- Purpose: cover a small vibrator glued to the lining of an elbow sleeve, and hold it if the glue lets go.
- Vibrator, sealed in compound: 11.2 mm across and 3.9 mm high. A lead tail, 5 mm wide, reaches 10 mm from its centre, along the arm.
- Lining: hollow, with a radius of about 43 mm. The pocket lies between it and the skin.
- Two thin leads enter at the tail's end, and two may leave beside them.
- Load: about 0.12 N from the vibrator's mass at 10 g, plus its shaking at 9,000 rpm.
- Sweat, hand rinsing, and stretch each time the sleeve is pulled on.
- Two to a sleeve, 40 a year.

This piece presses on skin, so it should add little thickness and no hard edge. Stretch nylon of 0.5 mm gives with the sleeve and passes the vibration on. It is cut flat as a rectangle and folded over a form.

The crown lies straight on the vibrator, 3.9 mm above the lining. Inside, the crown is about 11.8 mm wide, which leaves 0.3 mm on each side of the 11.2 mm can. A loose can therefore stays close to its place sideways, but not along the arm.

The sides slope out to two hems of about 4.5 mm, which give the needle room. The hems follow the hollow lining, so they do not stand off toward the skin.

At 22 mm long and centred on the can, the pocket reaches 11 mm each way and covers the 10 mm tail. Its ends are not folded in, which leaves a way for the leads. With nothing across them, though, both ends stand open at the can's full width and height, and a loose vibrator can slide out. So once the hems are sewn, bars of doubled polyester thread are sewn by hand from the crown to the lining, 2 mm from each end: one in the middle of the plain end, and one on each side of the tail, 8 mm apart. The gaps left are under 9 mm, and the 11.2 mm can passes none of them. A loose can moves 3.4 mm toward the plain end, or about 5 mm toward the other, before the thread stops it. Each bar is left as long as the crown is high there, just under 4 mm, because a tight tack would drag the cloth down on the can and the tail. The knots lie under the crown, away from the skin.

The part in FreeCAD (millimetres):

```python
"""Elbow pocket."""

import math
import FreeCAD as App
import Part
from FreeCAD import Vector

LAMINATE = 3  # nylon-faced neoprene
SLEEVE_ROWS = [  # x, middle in y and z, outer radius
    (-195, -27, -22, 48), (-114, -16, -13, 47.5), (-90, -12.5, -11, 46.5), (-60, -8.5, -8.5, 45.5), (-30, -4.5, -4.5, 46.5),
    (0, 0, 0, 47), (30, 10, 3.5, 44.5), (60, 23, 6, 41), (100, 40, 9, 39.5),
]
NYLON = 0.5
MOTOR_H = 2.7
ELBOW_MOTORS_X = -70
POCKET_L, POCKET_HAT = 22, (6, 8.5, 13)  # half widths: crown, foot, hem
MOTOR_SKIN = 0.6
POTTED_H = MOTOR_H + 2 * MOTOR_SKIN


def row(x):
    """The sleeve's middle and radius at x, on a smooth curve through its rows."""
    k = max(0, min(len(SLEEVE_ROWS) - 2, sum(r[0] <= x for r in SLEEVE_ROWS) - 1))
    a, b, c, d = (SLEEVE_ROWS[min(max(i, 0), len(SLEEVE_ROWS) - 1)] for i in range(k - 1, k + 3))
    step = c[0] - b[0]
    t = (x - b[0]) / step
    bow = lambda i: (1 - t) * (c[i] - a[i]) / (c[0] - a[0]) - t * (d[i] - b[i]) / (d[0] - b[0])
    return [b[i] + t * t * (3 - 2 * t) * (c[i] - b[i]) + step * t * (1 - t) * bow(i) for i in (1, 2, 3)]


def folded(corners, thickness, radius, beside=0):
    """The section of a sheet whose middle runs through corners, or beside them to the left, with an inner radius at each bend."""
    radii = radius if isinstance(radius, tuple) else [radius] * (len(corners) - 2)
    points = [Vector(0, y, z) for y, z in corners]
    ways = [(b - a).normalize() for a, b in zip(points, points[1:])]
    left = lambda way: Vector(0, -way.z, way.y)
    sides, starts, ends = [], [], []
    for side in (beside + thickness / 2, beside - thickness / 2):
        start = points[0] + left(ways[0]) * side
        end = points[-1] + left(ways[-1]) * side
        starts.append(start)
        ends.append(end)
        edges = []
        for corner, a, b, r in zip(points[1:-1], ways, ways[1:], radii):
            bend = r + thickness / 2
            turn = math.copysign(bend, left(a).dot(b))  # positive to the left
            centre = corner - a * (bend * math.tan(a.getAngle(b) / 2)) + left(a) * turn
            arc = [centre + left(way) * (side - turn) for way in (a, (a + b).normalize(), b)]
            edges += [Part.LineSegment(start, arc[0]).toShape(), Part.Arc(*arc).toShape()]
            start = arc[2]
        edges.append(Part.LineSegment(start, end).toShape())
        sides.append(edges)
    return Part.Face(Part.Wire([*sides[0], Part.LineSegment(*ends).toShape(), *sides[1][::-1], Part.LineSegment(*starts).toShape()]))


def hat(widths, high, thickness, curve):
    """Corners of a pocket's section. Its hems lie on a garment of radius curve, which is negative on the skin side."""
    crown, foot, hem = widths
    ground = lambda y: math.copysign(math.sqrt((curve + thickness / 2) ** 2 - y * y), curve) - curve
    half = [(crown, high + thickness / 2), (foot, ground(foot)), (hem, ground(hem))]
    return [(-y, z) for y, z in half[::-1]] + half


def elbow_pocket_corners():
    return hat(POCKET_HAT, POTTED_H, NYLON, LAMINATE - row(ELBOW_MOTORS_X)[2])


corners = elbow_pocket_corners()

# the thread bars across its open ends are sewn in on the lining, and are not drawn
cloth = folded(corners, NYLON, NYLON).translated(Vector(-POCKET_L / 2, 0, 0)).extrude(Vector(POCKET_L, 0, 0))

result = cloth
Part.show(result)
```
